A floating cable comes down the outside of a pool cleaner and must turn through 90° into its hull without kinking, and the owner may haul the machine in by it with 100 N. The cable is 14 mm over a foamed TPE jacket, which can be stripped to a 7 mm lead. Measured from the point where the vertical and horizontal axes cross, the hull has an open-topped slot 20.6 mm wide about 31 mm along the horizontal run, then a saddle and clamp plate from 43 to 55 mm that close to 18.9 mm; between slot and saddle the hull's floor lies 10.3 mm under the horizontal axis, and there is room for 85 mm upward. It lives in chlorinated water and sun, and 30,000 are needed a year.

A soft TPE moulded straight over the cable bonds to its TPE jacket and needs no gland or glue.

The body is 20.5 mm round, to drop into the hull's slot. The thick jacket ends above the elbow; only the 7 mm lead goes round, at a radius of 21 mm, three times its own diameter.

Clamp and saddle squeeze the horizontal leg by 0.8 mm on each side. Friction alone is not trusted with the pull: a 29 mm disc, 5 mm thick, stands behind the clamp. At 100 N its root shears at 100/(π × 20.5 × 5) = 0.3 MPa. A smaller ridge in front of the clamp stops the cable being pushed in. It is 24 mm across. Fully round it would reach 12 mm under the axis, 1.7 mm into the hull's floor, so its underside is cut flat 10.2 mm under the axis.

The upright sleeve rises 79.7 mm. Five pairs of slots, 4.4 mm high, soften it for bending, so that the cable does not fold sharply at its mouth, whichever way it is drawn. Three pairs are cut from left and right. Alone they would not do for a cable drawn forward or back: what they leave keeps about 60% of the sleeve's stiffness that way, against 6% sideways. So two more pairs of the same size are cut between them from front and rear, 21.5 and 35 mm below the top. They run right across the sleeve, so a mould that parts in the plane of both legs forms them without slides.

The part in build123d (millimetres):

```python
"""Strain relief. A slotted sleeve and elbow, moulded over the cable. Saddles and clamp lie between a ridge and the anchor, which takes the cable's pull."""

from math import acos, cos, radians, tan
from build123d import *

DRAFT = tan(radians(1))
SIDES = (1, -1)  # left (+X) and right
RELIEF_TOP = 182
RELIEF_D = 20.5
RELIEF_BEND = 21
RELIEF_LEG = 39
RELIEF_Z = 102.3
JACKET_D, LEAD_D, CABLE_CUT, ANCHOR = 14, 7, 12, (29, 5)  # the foamed jacket ends above the elbow; the anchor's diameter and thickness
CLAMP_PITCH = 32
CLAMP_ALONG = 28
CLAMP = (CLAMP_PITCH + 12, 12, 5)


def corners(points, grow=0):
    """A counter-clockwise outline of (x, y) or (x, y, radius), moved outward by grow."""
    moved = []
    for a, b, c in zip([points[-1], *points], points, [*points[1:], points[0]]):
        p, u, v = Vector(*b[:2]), (Vector(*b[:2]) - Vector(*a[:2])).normalized(), (Vector(*c[:2]) - Vector(*b[:2])).normalized()
        turn = u.cross(v).Z
        if abs(turn) > 1e-9:
            radius = max(b[2] + grow * (1 if turn > 0 else -1), 0.3) if len(b) > 2 else 0
            moved.append((p + Vector(u.Y + v.Y, -u.X - v.X) * (grow / (1 + u.dot(v))), u, v, radius))
    return moved


def outline(points, grow=0):
    runs = []
    for p, u, v, radius in corners(points, grow):
        half = acos(u.dot(v)) / 2
        runs.append((p - u * radius * tan(half), p + (v - u).normalized() * radius * (1 / cos(half) - 1), p + v * radius * tan(half)))
    edges = []
    for (a, m, b), after in zip(runs, [*runs[1:], runs[0]]):
        edges += [Edge.make_three_point_arc(a, m, b)] if (a - b).length > 1e-6 else []
        edges += [Edge.make_line(b, after[0])] if (b - after[0]).length > 1e-6 else []
    return Wire(edges)


def oblong(x0, x1, y0, y1, radius=0):
    return [(x, y, radius)[: 3 if radius else 2] for x, y in ((x0, y0), (x1, y0), (x1, y1), (x0, y1))]


def prism(points, z0, z1, grow=0, draft=0, on=Plane.XY):
    """An outline drawn from z0 to z1. With draft it narrows on the way."""
    first = outline(points, grow).moved(Pos(0, 0, z0))
    if not draft:
        return on * Solid.extrude(Face(first), (0, 0, z1 - z0))
    return on * Solid.make_loft([first, outline(points, grow - draft * abs(z1 - z0)).moved(Pos(0, 0, z1))], ruled=True)


def post(x, y, z0, z1, d, draft=0, on=Plane.XY):
    """A round pin from z0 to z1, d across at z1; with draft it is wider at z0."""
    foot, height = Plane((x, y, z0), z_dir=(0, 0, 1 if z1 > z0 else -1)), abs(z1 - z0)
    return on * (Solid.make_cone(d / 2 + draft * height, d / 2, height, foot) if draft else Solid.make_cylinder(d / 2, height, foot))


def turned(profile, x=0, y=0):
    """A profile of (radius, z) or (radius, z, fillet), revolved about an upright axis."""
    return Solid.revolve(Plane.XZ * Face(outline(profile)), 360, Axis.Z).moved(Pos(x, y))


def relief_run(d, top, past=0):
    """The strain relief's way: down, round the elbow and back into the hull."""
    bend = Solid.revolve(Face(Wire.make_circle(d / 2, Plane.XY.offset(RELIEF_BEND))), 90, Axis((0, RELIEF_BEND, RELIEF_BEND), (1, 0, 0)))
    return post(0, 0, RELIEF_BEND, top, d) + bend + post(0, 0, -RELIEF_BEND, -RELIEF_BEND - RELIEF_LEG - past, d, on=Plane.XZ)


def make_cable_end():
    """The bought floating cable where the strain relief is moulded over it; its other 18.3 m and its swivel are left out"""
    cut = RELIEF_TOP - RELIEF_Z - CABLE_CUT
    with BuildPart() as cable:
        add([relief_run(LEAD_D, cut - 1, 6), post(0, 0, RELIEF_BEND + 4, cut, JACKET_D)])
    return cable.part


top, end, ridge = RELIEF_TOP - RELIEF_Z, RELIEF_BEND + RELIEF_LEG, RELIEF_BEND + CLAMP_ALONG - CLAMP[1] / 2 - 0.2
with BuildPart() as relief:
    add(relief_run(RELIEF_D, top))
    fillet(relief.edges().sort_by(Axis.Z)[-1], 1)
    add([post(0, 0, ANCHOR[1] - end, -end, ANCHOR[0], on=Plane.XZ), post(0, 0, -ridge, 2.5 - ridge, RELIEF_D + 3.5, on=Plane.XZ)])
    add(prism(oblong(-13, 13, -13, -10.2), -ridge, 2.5 - ridge, on=Plane.XZ), mode=Mode.SUBTRACT)  # the ridge's flat underside clears the hull's floor
    add([make_cable_end(), post(0, 0, top + 1, top - CABLE_CUT, JACKET_D, DRAFT)], mode=Mode.SUBTRACT)
    add([prism(oblong(s * 4.5, s * 16, top - down - 2.2, top - down + 2.2, 1), -12, 12, on=Plane.XZ) for s in SIDES for down in (15, 28, 42)], mode=Mode.SUBTRACT)
    add([prism(oblong(s * 4.5, s * 16, top - down - 2.2, top - down + 2.2, 1), -12, 12, on=Plane.YZ) for s in SIDES for down in (21.5, 35)], mode=Mode.SUBTRACT)  # from front and rear
    add(turned(oblong(RELIEF_D / 2 - 0.5, RELIEF_D, RELIEF_BEND + 1, RELIEF_BEND + 2)), mode=Mode.SUBTRACT)

result = relief.part
```
